Where a robot's second link runs into its end stop, the thin side walls need backing from inside. The link is a welded steel box, 152.4 mm wide inside and about 95 mm high at that place, with side walls of 3.42 mm; the stop's buffer, 40 mm across, meets either wall 238 mm from the elbow's axis, centred 14 mm below the inside of the top plate, with up to 32 kN in a runaway. No cable passes through the link here, the top plate is welded on last, and long welds run in all four corners; 150 links are made a year.

A 3.42 mm wall would dent under 32 kN, so a cross wall carries the push to the opposite side. It is a flat S235 plate, laser-cut, with its middle exactly 238 mm from the axis, behind the buffer.

It fills the section at 152.4 × 95 mm, and since no cable passes, it has no opening that would weaken it. All four corners are cut back by 8 mm to clear the long welds. That leaves 79 mm of edge against each side wall. At 4.76 mm thickness the push is 32,000 / (79 × 4.76) = 85 MPa if it spreads over the whole edge. But the buffer meets the wall near the top and covers only the upper 26 mm of that edge. If the plate took the whole push there, it would see 32,000 / (26 × 4.76) = 259 MPa, more than the 235 MPa at which S235 yields. The buffer also overlaps the top plate's edge, which takes a share, but the cross wall may still yield a little at its upper end, and the spot should be looked at after a runaway.

The plate is welded to the side walls and the floor. It isn't welded to the top, which closes the box last.

The model, in CadQuery:

```python
"""Fore diaphragm. Backs the webs where the elbow's buffers meet them.

Drawn flat: x runs across the link from its middle, y up from its floor, and z away from the elbow; z = 0 lies 235.62 from the elbow's axis.
"""

import math
import cadquery as cq

ARM_T = 4.76
LINK_2 = 1000
ARM_STOP_R = 238
FORE_W = 152.4
FORE_TAIL = 105
FORE_HUB = 110
FORE_TOP, FORE_NOSE_TOP, FORE_BOTTOM, FORE_NOSE_BOTTOM = 1360, 1305, 1255, 1230
FORE_TOP_SLOPE = math.degrees(math.atan2(FORE_TOP - FORE_NOSE_TOP, LINK_2 - FORE_HUB))
FORE_BOTTOM_SLOPE = math.degrees(math.atan2(FORE_BOTTOM - FORE_NOSE_BOTTOM, LINK_2 + FORE_TAIL))

FORE_DIAPHRAGM_X = ARM_STOP_R - ARM_T / 2
FORE_DIAPHRAGM_Z = FORE_BOTTOM - (FORE_TAIL + FORE_DIAPHRAGM_X) * math.tan(math.radians(FORE_BOTTOM_SLOPE)) + ARM_T / math.cos(math.radians(FORE_BOTTOM_SLOPE))

slope = math.radians(FORE_TOP_SLOPE)
height = FORE_TOP - (FORE_DIAPHRAGM_X + ARM_T - FORE_HUB) * math.tan(slope) - ARM_T / math.cos(slope) - FORE_DIAPHRAGM_Z
plate = (
    cq.Workplane("XY")
    .box(FORE_W, height, ARM_T, centered=(True, False, False))
    .edges("|Z")
    .chamfer(8)
)

result = plate
```
